At the elbow end of a robot's upper arm, a round opening gives access to the joint's circuit boards. Please design its cover; one per robot, 50 a year.

Datum is the centre of the opening's seat, with z outward. The cover drops into a recess 54 mm across. On the seat lies a gasket from 40 to 53.4 mm, to be pressed down to 1.25 mm. Three M2.5 threads, on a 47 mm circle with the first toward the arm's far end, are 6 mm deep.

The arm's skin is curved both ways and supplied as a surface. It stands about 13 mm above the seat at the middle and falls away unevenly toward the rim; the cover has to continue it without a step. Everything is painted white, splashed, and wiped with detergent. No load beyond a hand leaning on it.

The outer face has to be a piece of the arm's own surface, curved both ways and different all round the rim. Printing gives that shape without a mould, which 50 a year would not repay. I use PA12 from powder, which is tough enough for a leaning hand and takes paint.

The cover is 53.4 mm across, 0.3 mm clear all round in its recess. Its underside starts 1.25 mm above the seat, which is the gasket's pressed height. Within a 40 mm circle it is hollowed to a wall of 3.5 mm that follows the skin; outside that circle it stays solid, to press evenly on the gasket and carry the screws.

Three M2.5 × 8 cap screws sit in 5 mm pockets, so their heads lie below the surface. Under each head 1.75 mm of nylon remains, and 5 mm of screw reaches into the threads.

CAD program (CadQuery, mm):

```python
"""Upper arm cap.

Drawn in the arm's own frame, not from the brief's datum: the centre of the seat lies at (-72, 53.5, 284.5), outward is -x, and the arm's far end is toward +z.
"""

from math import cos, radians, sin
import cadquery as cq


def ring_of(count, circle, start=0):
    """Evenly spaced spots on a circle of that diameter."""
    return [(circle / 2 * cos(radians(start + 360 * k / count)), circle / 2 * sin(radians(start + 360 * k / count))) for k in range(count)]


CLEAR = {2.5: 2.9, 3: 3.4, 4: 4.5, 5: 5.5, 6: 6.6, 8: 9}
HEAD = {2.5: 4.5, 3: 5.5, 4: 7, 5: 8.5, 6: 10, 8: 13}
UPPER_ARM, ELBOW_AHEAD = 284.5, 53.5
LINK_WALL = 3.5
CAP_RIM = 7
CAP_GAP = 0.3
GASKET_SQUEEZED = 1.25
UPPER_ARM_ROWS = [
    ((67, 0, -50), (67, 0, 50), (0, 50, 0), 2),
    ((73, 0, -50), (69, 0, 50), (0, 50, 0), 2),
    ((94, 0, -50), (72, 0, 50), (0, 50, 0), 2.3),
    ((105, 0, -36), (74, 0, 52), (0, 50, 0), 2.8),
    ((105, 0, 12), (74, 0, 56), (0, 50, 0), 2.8),
    ((104, 0, 60), (69, 0, 61), (0, 49, 0), 2.6),
    ((99, 0, 94), (40, 0, 70), (0, 49, 0), 2.3),
    ((91, 0, 124), (4, 0, 104), (0, 48, 0), 2),
    ((87, 4, 158), (-4, 4, 139), (0, 47, 0), 2),
    ((72, 14, 198), (-22, 14, 173), (0, 45, 0), 2),
    ((24, 34, 224), (-52, 34, 209), (0, 43, 0), 2),
    ((4, 50, 231), (-84, 50, 254), (0, 45, 0), 2.3),
    ((3, 53.5, 237), (-88, 53.5, 322), (0, 46, 0), 2.8),
    ((8, 53.5, 238.5), (-62, 53.5, 330.5), (0, 46, 0), 2.2),
    ((18, 53.5, 238.5), (-10, 53.5, 330.5), (0, 46, 0), 2),
    ((35, 53.5, 238.5), (35, 53.5, 330.5), (0, 46, 0), 2),
    ((48, 53.5, 238.5), (48, 53.5, 330.5), (0, 46, 0), 2),
]


def blended(rows, count):
    """Sections at even steps along the smooth curve that the rows steer."""
    flat = [[*a, *b, *half, full] for a, b, half, full in rows]
    spans = len(flat) - 3
    knots = [0, 0, 0, *range(spans + 1), spans, spans, spans]
    for step in range(count):
        t = spans * step / (count - 1)
        span = min(int(t), spans - 1)
        near = flat[span:span + 4]
        for depth in 1, 2, 3:
            for k in range(3, depth - 1, -1):
                part = (t - knots[span + k]) / (knots[span + k + 4 - depth] - knots[span + k])
                near[k] = [u + (v - u) * part for u, v in zip(near[k - 1], near[k])]
        yield near[3]


def skin(rows, wall=0, around=48):
    """A link's outside, or with a wall the room within it."""
    net = []
    for row in blended(rows, 5 * len(rows)):
        a, b, half, full = cq.Vector(*row[0:3]), cq.Vector(*row[3:6]), cq.Vector(*row[6:9]), row[9]
        middle, reach = (a + b) * 0.5, (a - b) * 0.5
        net.append([middle + (reach * c + half * s) * (1 / (abs(c) ** full + abs(s) ** full) ** (1 / full)) for c, s in ring_of(around, 2, 180)])
    outward = (net[1][0] - net[0][0]).cross(net[0][1] - net[0][-1]).dot(net[0][0] - net[0][around // 2])
    sections = []
    for i, loop in enumerate(net):
        if 0 < i < len(net) - 1:
            inward = [(net[i + 1][k] - net[i - 1][k]).cross(loop[(k + 1) % around] - loop[k - 1]) * -outward for k in range(around)]
        else:
            inward = [loop[k - around // 2] - loop[k] for k in range(around)]
        points = [point + way.normalized() * wall for point, way in zip(loop, inward)]
        sections.append(points + points[:1])
    side = cq.Face.makeSplineApprox(sections, tol=0.05, minDeg=3)
    ends = [cq.Face.makeFromWires(cq.Wire.assembleEdges([rim])) for rim in side.Edges() if rim.IsClosed()]
    return cq.Solid.makeSolid(cq.Shell.makeShell([side, *ends])).fix()


ELBOW = (ELBOW_AHEAD, UPPER_ARM)
CAP_FLOOR = 3  # from a cap's seat to the heads of its screws
mouth = cq.Plane((-72, *ELBOW), (0, 0, 1), (-1, 0, 0))
radius = 27

room = (
    cq.Workplane(mouth)
    .workplane(offset=-1)
    .circle(radius - CAP_RIM)
    .extrude(31)
    .intersect(cq.Workplane(obj=skin(UPPER_ARM_ROWS, LINK_WALL)))
)

cap = (
    cq.Workplane(mouth)
    .workplane(offset=GASKET_SQUEEZED)
    .circle(radius - CAP_GAP)
    .extrude(30 - GASKET_SQUEEZED)
    .intersect(cq.Workplane(obj=skin(UPPER_ARM_ROWS)))
    .cut(room)
    .copyWorkplane(cq.Workplane(mouth).workplane(offset=25))
    .polarArray(radius - CAP_RIM / 2, 0, 360, 3)
    .cboreHole(CLEAR[2.5], HEAD[2.5] + 0.5, 25 - CAP_FLOOR, 25)
)

result = cap
```
